The left control cabinet of a driverless truck stands on the rear of a welded steel leg. A raised base is needed between them.

x runs outward from the truck's centreline, y rearward from the cabinet's front, z up from the leg's top.
- The cabinet, 240 mm deep, stands on a plinth whose underside is at z = 25. M10 screws at x = 450 and 700, y = 45 and 195 reach 19 mm below that level.
- A brace lies on the same level from y = -106 to 0, up to x = 852, with an M10 screw at (805, -55). Its side plate stands at x = 852 to 860. The plate's lower edge runs forward at z = 26 to y = -110, slopes down to z = 1 at y = -134, and goes on forward at that height.
- Cables pass through an opening 88 × 184 mm, centred on (784, 120).
- A rail ends at x = 372. The leg's side is at x = 860; its rear corner is cut at 45° from (860, 215).
- Cabinet and contents weigh about 200 kg.
- Indoor use, 12 a year.

One solid plate fills the 25 mm step, gives the screws full thread and needs no ribs. I take S355, laser-cut and welded to the leg's top.

The outline starts at x = 376, 4 mm clear of the rail, and runs to the leg's side at 860. Its rear corner follows the leg's 45° cut, so nothing overhangs. Toward the front it goes on to y = -130, past the cabinet, to carry the brace. A 22 mm bevel on the front top edge makes room for the brace's side plate, and leaves the flat ending at y = -108, still 2 mm ahead of the brace's foot. The bevel is milled after cutting. Its lower edge, at y = -130 and z = 3, clears the side plate by 1.5 mm; a 20 mm bevel would clear it by only 0.1 mm, which cutting and welding can use up. The front face keeps 3 mm of its height, so the weld along it laps onto the bevel. The weld along the front must stop at x = 845, short of the side plate.

Five M10 threads go right through: four for the cabinet and one for the brace. The cabinet's screws engage 19 mm, nearly twice their diameter. The cable opening has 10 mm corner radii.

The model, in build123d:

```python
"""Left deck."""

from build123d import *

LEG_OUT = 860
TAIL = 282
CORNER = 67
SIDE_REAR = TAIL - CORNER
DECK_T, DECK_IN, DECK_FRONT, DECK_BEVEL = 25, 376, -130, 22  # the bevel clears the brace's side plate by 1.5
CHASE, CHASE_SIZE = (784, 120), (88, 184)  # cable way under each cabinet
CAB_DEPTH = 240
CAB_FLOOR_SCREWS = [(x, y) for x in (450, 700) for y in (45, 195)]
GUSSET_SCREW_X = 805
GUSSET_SCREW_Y = (-55, -368)
CUT = Mode.SUBTRACT


def outline(points, mode=Mode.ADD):
    Polygon(*points, align=None, mode=mode)


def window(x, y, width, height, radius=10):
    with Locations((x, y)):
        RectangleRounded(width, height, radius, mode=CUT)


def holes(diameter, spots):
    with Locations(*spots):
        Circle(diameter / 2, mode=CUT)


def handed(part, side):
    """The left piece as it is, or its mirror image for the right."""
    if side > 0:
        return part
    with BuildPart() as other:
        add(mirror(part, about=Plane.YZ, mode=Mode.PRIVATE))
    return other.part


side = 1

with BuildPart() as deck:
    with BuildSketch():
        outline([(DECK_IN, DECK_FRONT), (LEG_OUT, DECK_FRONT), (LEG_OUT, SIDE_REAR), (LEG_OUT + SIDE_REAR - CAB_DEPTH, CAB_DEPTH), (DECK_IN, CAB_DEPTH)])
        window(*CHASE, *CHASE_SIZE)
        holes(10, [*CAB_FLOOR_SCREWS, (GUSSET_SCREW_X, GUSSET_SCREW_Y[0])])
    extrude(amount=DECK_T)
    chamfer(deck.edges().filter_by(Axis.X).group_by(Axis.Y)[0].sort_by(Axis.Z)[-1], DECK_BEVEL)

result = handed(deck.part, side)
```
